We need 48 million disposable tips a year for 10 µL air pipettes. Depths are from the tip's open rim, on its axis.

1. The pipette's cone, 3.1 mm at its end and widening by 0.07 mm per mm, must seal and hold when about 4.7 mm deep, pressed in with about 40 N.
2. A sleeve about 6 mm across pushes on the rim, with up to 30 N, to strip the tip.
3. A porous plug, 2.0 mm across and 3.9 mm long when free, goes in from the rim until its top is 23 mm deep. It must be squeezed by 5 to 15%, with room for 20 µL below it.
4. The tip hangs loosely in a plate whose face is 4.3 mm deep. The hole is 4.5 mm at that face and 4.3 mm another 1.5 mm down. The seating force passes into this face. A floor lies 47.8 mm deep; the next tip is 9 mm away.
5. The lowest 30 mm passes a 3 mm opening. Liquid must be visible.
6. It is sterilised by electron beam.

Sealing comes from stretch. The socket has the cone's own taper, from 3.4 mm at the rim, so at 4.7 mm the cone is 0.03 mm too big for it. The upper of two rings, 0.02 mm proud and 1.8 mm down, bites first. The lower, 10.2 mm down, lies 5.5 mm past the seated cone's end and seals nothing on this pipette. Clear medical PP stretches this far without cracking and shows the liquid, but it must be a grade stabilised for radiation: the electron beam turns plain PP brittle and yellow.

Eight ribs end at 4.3 mm and carry the tip on the plate: 40 N on about 2.4 mm² is 17 MPa. Between the ribs the wall stays near 0.6 mm, where a solid collar would be twice that.

The barrel's bore narrows from 2.1 to 1.58 mm, so the plug wedges at its depth with 7.5 to 11.8% of squeeze and 27.5 µL of room below. Outside, the lowest 33.3 mm is 2.8 mm or less. The orifice is 0.35 mm.

At this volume it is injection moulded in many cavities, gated at the flange, clear of the seal. Every long face tapers for release, and the rings strip off the core.

The model, in CadQuery:

```python
"""Tip."""

import cadquery as cq

TIP_LENGTH = 45
FLANGE_D, FLANGE_DEPTH = 5.9, 0.45
COLLAR_DEPTH, SOCKET_DEPTH, NECK_DEPTH, BARREL_DEPTH, NOSE_DEPTH = 4.3, 11.1, 11.7, 35.2, 41.1
TIP_OUTSIDE = [
    (5.8, 0), (FLANGE_D, FLANGE_DEPTH), (5.5, 0.75),  # flange, which the ejector pushes on
    (4.5, 0.75), (4.3, COLLAR_DEPTH),  # collar between the ribs
    (4.2, COLLAR_DEPTH), (3.35, SOCKET_DEPTH),  # socket
    (2.8, NECK_DEPTH), (2.16, BARREL_DEPTH),  # barrel, ending in a slight step
    (2.08, BARREL_DEPTH), (1.5, NOSE_DEPTH), (0.75, TIP_LENGTH),  # nose
]
SOCKET_D, SOCKET_TAPER = 3.4, 0.07  # diameter at the rim, and the pipette cone's own taper per mm
MOUTH_D, MOUTH_DEPTH = 4.0, 0.5  # lead-in for the cone
BORE_TOP_D, BORE_LOW_D, BORE_NOSE_D, ORIFICE_D = 2.1, 1.58, 1.0, 0.35
RING_DEPTHS, RING_WIDTH = (1.8, 10.2), 0.35
RING_HEIGHT = 0.02
RIB_COUNT, RIB_D, RIB_WIDTH, RIB_DRAFT = 8, 5.6, 0.75, 1


def socket_point(depth, proud=0):
    return (SOCKET_D - SOCKET_TAPER * depth) / 2 - proud, -depth


def tip_bore():
    """The passage from mouth to orifice, with two rings; the pipette's cone reaches only the upper."""
    lower = [(BORE_TOP_D, NECK_DEPTH), (BORE_LOW_D, BARREL_DEPTH), (BORE_NOSE_D, NOSE_DEPTH), (ORIFICE_D, TIP_LENGTH)]
    profile = cq.Workplane("XZ").lineTo(MOUTH_D / 2, 0).lineTo(*socket_point(MOUTH_DEPTH))
    for depth in RING_DEPTHS:
        profile = profile.lineTo(*socket_point(depth - RING_WIDTH / 2)).threePointArc(
            socket_point(depth, RING_HEIGHT), socket_point(depth + RING_WIDTH / 2)
        )
    profile = profile.lineTo(*socket_point(SOCKET_DEPTH))
    for d, depth in lower:
        profile = profile.lineTo(d / 2, -depth)
    return profile.lineTo(0, -TIP_LENGTH).close().revolve(360, (0, 0), (0, 1))


body = (
    cq.Workplane("XZ")
    .polyline([(0, 0), *[(d / 2, -depth) for d, depth in TIP_OUTSIDE], (0, -TIP_LENGTH)])
    .close()
    .revolve(360, (0, 0), (0, 1))
)

# ribs: the tip hangs on their ends
ribs = (
    cq.Workplane("XY", origin=(0, 0, -FLANGE_DEPTH))
    .polarArray(SOCKET_D / 2, 180 / RIB_COUNT, 360, RIB_COUNT)
    .rect((RIB_D - SOCKET_D) / 2, RIB_WIDTH, centered=(False, True))
    .extrude(FLANGE_DEPTH - COLLAR_DEPTH, taper=RIB_DRAFT)
)

result = body.union(ribs).cut(tip_bore())
```
